- Joins an epoxy operating rod to the copper stem of a vacuum breaker's moving contact. It is cast into the rod's top end.
- The rod is 30 mm across and 138 mm long; its top face is the datum. An earthed nut fills its lowest 28 mm.
- A foil link, 5 mm thick with a 13 mm hole, has its underside 40 mm above the datum. A conical washer, 13 × 29 × 3 mm when flat, goes under it.
- The stem ends at 46 mm and is tapped M12, 24 mm deep. Tightening must press link and tapered clamp up onto the stem.
- The torque comes through the resin.
- Thrust 2,080 N upward when closed. The stud is live at 12 kV, with 75 kV impulses.
- Just above the datum it passes a fixed 30 mm hole.
- −40 to +40 °C; 1,800 a year.

The stud must carry thrust and tightening torque from resin into an M12 thread, and it is the live end of an insulator. I turn it from C45.

The part in the resin is 32 mm long: two 20 mm heads with 12 mm necks, so that the resin holds it both ways. Flats 16 mm apart on the heads take the torque. Its inner edge is rounded to 4 mm because it faces the earthed nut, 138 − 32 − 28 = 78 mm away. Flats milled through a turned rounding would leave a sharp edge, 12 mm wide, toward the nut on each side, so this edge is rounded after the flats are milled, and the rounding runs on along them. For that the flats' corners are first rounded to 5 mm; the flats stay 8 mm wide, and the round corners bear part of the torque. The heads' other edges are rounded to 1 mm, because sharp ones can start cracks as the resin shrinks on them in frost. Necks of 14 mm would leave 8 − 7 = 1 mm beside the flats, all of which that rounding would take; 12 mm necks leave 2 mm.

Above the resin it is 22 mm across, which leaves 4 mm all round in the 30 mm hole. The shoulder on the resin takes the thrust at 2,080 / 267 mm² = 8 MPa.

The upper shoulder lies under the washer. From it, 29 mm of thread reach 20 mm into the stem, 4 mm short of the tapped depth, so the shoulder clamps before the tip touches bottom.

CAD program (CadQuery, mm):

```python
"""Rod stud."""

import cadquery as cq

ROD_THREAD = 12
STUD_THREAD_L = 29
STUD_FLATS = 16
CORNER_R, INNER_EDGE_R, EDGE_R = 5, 4, 1  # of the heads in the resin
FOILS, FOIL_T = 50, 0.1
BAND_T = FOILS * FOIL_T
BAND_TOP = 280
ROD_D = 30
ROD_TOP = 235
CONICAL_WASHERS = {6: (6.4, 14, 1.5), 8: (8.4, 18, 2), 10: (10.5, 23, 2.5), 12: (13, 29, 3)}

shoulder = BAND_TOP - BAND_T - CONICAL_WASHERS[ROD_THREAD][2] - ROD_TOP
tip = shoulder + STUD_THREAD_L

stud = (
    cq.Workplane("XZ")
    .moveTo(0, -32)
    .lineTo(10, -32)
    .lineTo(10, -24)
    .lineTo(6, -24)
    .lineTo(6, -17)
    .lineTo(10, -17)
    .lineTo(10, -11)
    .lineTo(6, -11)
    .lineTo(6, 0)
    .lineTo(11, 0)
    .lineTo(11, shoulder)
    .lineTo(6, shoulder)
    .lineTo(6, tip - 1.2)
    .lineTo(4.8, tip)
    .lineTo(0, tip)
    .close()
    .revolve(360, (0, 0, 0), (0, 1, 0))  # M12
)

flats = (
    cq.Workplane("XY")
    .pushPoints([(0, side * (STUD_FLATS / 2 + 2)) for side in (-1, 1)])
    .rect(ROD_D, 4)
    .extrude(-40)
)
stud = stud.cut(flats)  # by these flats the resin turns it

# The heads are rounded after the flats are milled
stud = stud.faces("|Y").edges("|Z").fillet(CORNER_R)
stud = stud.edges("|X except <Z").fillet(EDGE_R)  # runs on round each head
stud = stud.faces("<Z").edges().fillet(INNER_EDGE_R)  # toward the earthed nut

result = stud
```
